A gearmotor drives a pinion through a friction clutch that slips at 1.5 N·m, and this part is the clutch's core. Datum: the face that the first lining bears on, z towards the motor. The motor's 6 mm shaft has a flat 2.5 mm from its centre and ends at z = −8.7; its boss ends at z = 6.3. Below the face come, in order, a lining 24 × 12.2 × 0.8 mm, the pinion's 2.5 mm web with a 12 mm bore, a second lining, and a 1 mm pressure plate whose 10.2 mm hole has flats 8.7 mm apart. A disc spring 0.7 mm high when fitted then pushes with 250 N against an M10 × 0.75 nut 3 mm high. The pinion's recess, 24.5 mm wide, surrounds the face up to z = 2.7. Another part sweeps past at z = −10.2. It must come off the shaft for repair. Ten a year.

The pinion turns on this piece only when the clutch slips, but then its bore and friction face must run true to each other. Thread, journal, face and bore are therefore turned in one chucking. Stainless 303 machines well and keeps a clean friction face without plating.

The rim is 24 mm across, matching the lining and clearing the recess by 0.25 mm all round. It is 6 mm thick, enough for an M4 set screw that bears on the motor's flat and leaves 0.3 mm to the boss.

The journal is 11.96 mm across and 3.7 mm long. It ends halfway through the second lining, so the pressure plate clamps the lining and stays off the shoulder until the two linings have together worn by 0.4 mm. They must be renewed before that, and the nut tightened as they wear, to keep the spring at 0.7 mm. Left alone, the spring, 1.15 mm high when free, would by then push with only some 50 N, and the clutch would slip at 0.3 N·m.

Below it the M10 × 0.75 thread has two flats, 8.5 mm apart, which key the pressure plate. They leave 1.25 mm of wall over the bore. The end at z = −9.3 stays 0.9 mm clear of the passing part.

The part in FreeCAD (millimetres):

```python
"""Clutch hub. Its friction face lies on z = 0; below it the pinion's journal and the thread, whose flats key the pressure plate."""

import FreeCAD as App
import Part
from FreeCAD import Vector

EDGE = 0.4
FINE_EDGE = 0.3
PINION_BORE = 12
PINION_WEB = 2.5
CLUTCH_D = 24
CLUTCH_T = 6
CLUTCH_SCREW = 4
CLUTCH_PLAY = 0.04
CLUTCH_L = 9.3
CLUTCH_THREAD = 10
CLUTCH_AF = 8.5
LINING_T = 0.8
MOTOR_SHAFT_D = 6
JOURNAL_L = PINION_WEB + 1.5 * LINING_T


def half_section(points):
    """The (radius, z) outline of a turned piece."""
    corners = [Vector(r, 0, z) for r, z in points]
    return Part.Face(Part.makePolygon(corners + corners[:1]))


bore, rim, journal, shank = MOTOR_SHAFT_D / 2, CLUTCH_D / 2, (PINION_BORE - CLUTCH_PLAY) / 2, CLUTCH_THREAD / 2
hub = half_section([
    (bore, -CLUTCH_L), (shank - EDGE, -CLUTCH_L), (shank, EDGE - CLUTCH_L), (shank, -JOURNAL_L), (journal - FINE_EDGE, -JOURNAL_L), (journal, FINE_EDGE - JOURNAL_L),
    (journal, 0), (rim, 0), (rim, CLUTCH_T - FINE_EDGE), (rim - FINE_EDGE, CLUTCH_T), (bore, CLUTCH_T)]).revolve(Vector(0, 0, 0), Vector(0, 0, 1), 360)
for s in (-1, 1):
    y = s * (CLUTCH_AF + shank) / 2
    hub = hub.cut(Part.makeBox(CLUTCH_THREAD, shank, CLUTCH_L, Vector(-CLUTCH_THREAD / 2, y - shank / 2, -JOURNAL_L - CLUTCH_L)))
hub = hub.cut(Part.makeCylinder(CLUTCH_SCREW / 2, CLUTCH_D, Vector(0, 0, CLUTCH_T / 2), Vector(1, 0, 0)))

result = hub.removeSplitter()
Part.show(result)
```
